- Still part of a servo motor's optical encoder. Datum: front face of its bearing pair, z = 0 on the axis, rear positive.
- Two bearings, 18 mm outside and 8 mm long together. They must go in without force.
- Motor bracket in front: a 39 mm cap up to z = 2, with a 24 mm hole. The bracket's own bearing ends at z = -1.9.
- Spring coupling: two tabs at (±29.2, 0), at z = 3.65, with 2.2 x 6.5 tapping screws from the front.
- Detector board, front face at z = 5.65: 1.6 mm holes at 14.5 mm radius, at 245° and 323°. It is shifted up to 0.2 mm when set. Solder tails stand 1.3 mm below it, in a 6.4 mm row across 19.2 mm radius at 308°.
- Main board at z = 16.3: screws as above on a 52 mm circle at 30°, 150° and 270°.
- Dust ring on the front of the main board, 43 mm inside and 45.8 mm outside, reaching forward to z = 5.75. Its two eyes, with 5 mm bores, slide down the board's supports at 30° and 150° and guide the board into place.
- A harness needs the room beyond y = 24.
- Up to about 90 °C. 50,000 a year.

The optics sit on this part while the motor heats up, so it is moulded in PPS-GF40, which stays stiff and keeps its size.

Moulding alone would not hold the bearings' seat. It leaves 0.3 mm of stock, and the seat is then bored to 18.02 mm, so the rings slide in and can be bonded. A 1 mm lip stops them. The 22 mm boss round the seat reaches through the plate into the bracket's hole with 1 mm all round.

The plate is 2 mm thick and 58 mm across, with a flat at y = 23 for the harness. Two bosses, 6.5 mm high with the plate, take the coupling's screws, and three 4.9 mm posts carry the main board. Two of them also guide the dust ring's eyes, with 0.1 mm of play.

The detector board's pegs are 1.2 mm in 1.6 mm holes. They place it roughly and leave the 0.2 mm each way that setting needs. A slot 9 x 2.6 mm through the plate clears the solder tails.

The model, in CadQuery:

```python
"""Encoder base."""

import math
import cadquery as cq

MOULD_DRAFT = 0.5
LEAD_IN = 0.4
ENCODER_BEARING, ENCODER_BEARING_Z, BONDED_FIT = (12, 18, 4), 86.4, 0.02  # two 6701, matched back to back; all four rings slide on and are bonded, so that no fit adds to the preload
ENCODER_BEARING_END = ENCODER_BEARING_Z + 2 * ENCODER_BEARING[2]
BASE_D, BASE_T, BASE_BOSS_D, BASE_LIP_D, BASE_LIP_T = 58, 2, 22, 16.5, 1
POST_CIRCLE, POST_D, POST_ANGLES = 52, 4.9, (30, 150, 270)
PILOT_HOLE_D, PILOT_HOLE_L = 1.8, 6  # for 2.2 mm tapping screws
TAB_R = 29.2
TAB_BOSS_D, TAB_BOSS_H = 5, 6.5
DETECTOR_T = 1
PEG_D, PEG_R, PEG_ANGLES = 1.6, 14.5, (245, 323)
SETTING_PLAY = 0.4  # detector board and disc are each shifted true to the bearings' axis under a microscope, and bonded there
ARRAY_H = 3
OPTICAL_GAP = 0.15
SHIM_T = 0.2
HEADER_R = 19.2
HEADER_ANGLE = 308
SOLDER_SLOT_W, SOLDER_SLOT_L = 2.6, 9  # room in the base for the header's tails and joints
HUB_COLLAR_H = 0.4
HUB_FLANGE_T = 1.2
DISC_Z = ENCODER_BEARING_END + SHIM_T + HUB_COLLAR_H + HUB_FLANGE_T
BOARD_Z = 102.7
BOARD_FLAT = 23
DECK_Z = DISC_Z - OPTICAL_GAP - ARRAY_H - DETECTOR_T
BASE_Z = DECK_Z - BASE_T
COVER_DRAFT = 1


def polar(radius, angle):
    return radius * math.cos(math.radians(angle)), radius * math.sin(math.radians(angle))


def slope(angle, length=1):
    return length * math.tan(math.radians(angle))


def round_body(*profile):
    """A body of revolution through the points (diameter, z)."""
    return (
        cq.Workplane("XZ")
        .polyline([(d / 2, z) for d, z in profile])
        .close()
        .revolve(360, (0, 0, 0), (0, 1, 0))
    )


def pin(d, start, end, draft=0):
    """A round pin from start to end that narrows by draft on its way."""
    return round_body((0, start), (d, start), (d - 2 * slope(draft, abs(end - start)), end), (0, end))


def placed(body, places):
    """Copies of a body at the places (x, y)."""
    return cq.Workplane("XY").pushPoints(places).eachpoint(lambda loc: body.val().moved(loc))


POST_PLACES = [polar(POST_CIRCLE / 2, a) for a in POST_ANGLES]
TAB_PLACES = [(TAB_R, 0), (-TAB_R, 0)]
PEG_PLACES = [polar(PEG_R, a) for a in PEG_ANGLES]
POST_H, BOSS_TOP, SEAT_FLOOR = BOARD_Z - BASE_Z, ENCODER_BEARING_END - BASE_Z, ENCODER_BEARING_Z - BASE_Z
BOSS_NOSE, SEAT_D = SEAT_FLOOR - BASE_LIP_T, ENCODER_BEARING[1] + BONDED_FIT
BASE_BORE = [(SEAT_D + 2 * LEAD_IN, BOSS_TOP), (SEAT_D, BOSS_TOP - LEAD_IN), (SEAT_D, SEAT_FLOOR), (BASE_LIP_D, SEAT_FLOOR), (BASE_LIP_D, BOSS_NOSE)]

# plate and boss; z = 0 is the underside of the plate
base = (
    pin(BASE_D, 0, BASE_T, COVER_DRAFT)
    .cut(cq.Workplane("XY").box(BASE_D, 10, 2 * BASE_T).translate((0, BOARD_FLAT + 5, 0)))
    .union(pin(BASE_BOSS_D, 0, BOSS_NOSE, MOULD_DRAFT))
)
root = BASE_BOSS_D / 2 + 1
base = (
    base.edges(cq.selectors.BoxSelector((-root, -root, -0.1), (root, root, 0.1), boundingbox=True))
    .fillet(BASE_T / 2)
    .union(pin(BASE_BOSS_D, BASE_T, BOSS_TOP, MOULD_DRAFT))
)

# posts for the board
top = POST_D - slope(MOULD_DRAFT, 2 * (POST_H - BASE_T))
post = round_body((0, BASE_T), (POST_D, BASE_T), (top, POST_H - LEAD_IN), (top - LEAD_IN, POST_H), (0, POST_H))
post_pilot = pin(PILOT_HOLE_D + 0.05, POST_H, POST_H - PILOT_HOLE_L, MOULD_DRAFT)
base = base.union(placed(post, POST_PLACES)).cut(placed(post_pilot, POST_PLACES))

# tabs
tab = pin(TAB_BOSS_D, 0, TAB_BOSS_H, COVER_DRAFT)
tab_pilot = pin(PILOT_HOLE_D + 0.05, 0, TAB_BOSS_H, MOULD_DRAFT)
base = base.union(placed(tab, TAB_PLACES)).cut(placed(tab_pilot, TAB_PLACES))

# pegs for the detector board
peg = pin(PEG_D - SETTING_PLAY, BASE_T, BASE_T + DETECTOR_T, 2)
base = base.union(placed(peg, PEG_PLACES))

# solder slot
slot = (
    cq.Workplane("XY", origin=(HEADER_R, 0, BASE_T))
    .placeSketch(cq.Sketch().rect(SOLDER_SLOT_W, SOLDER_SLOT_L).vertices().fillet(1.2))
    .extrude(-BASE_T, taper=COVER_DRAFT)
    .rotate((0, 0, 0), (0, 0, 1), HEADER_ANGLE)
)
base = base.cut(slot)

# the bearings' seat
result = base.cut(round_body((0, BOSS_TOP), *BASE_BORE, (0, BOSS_NOSE)))
```
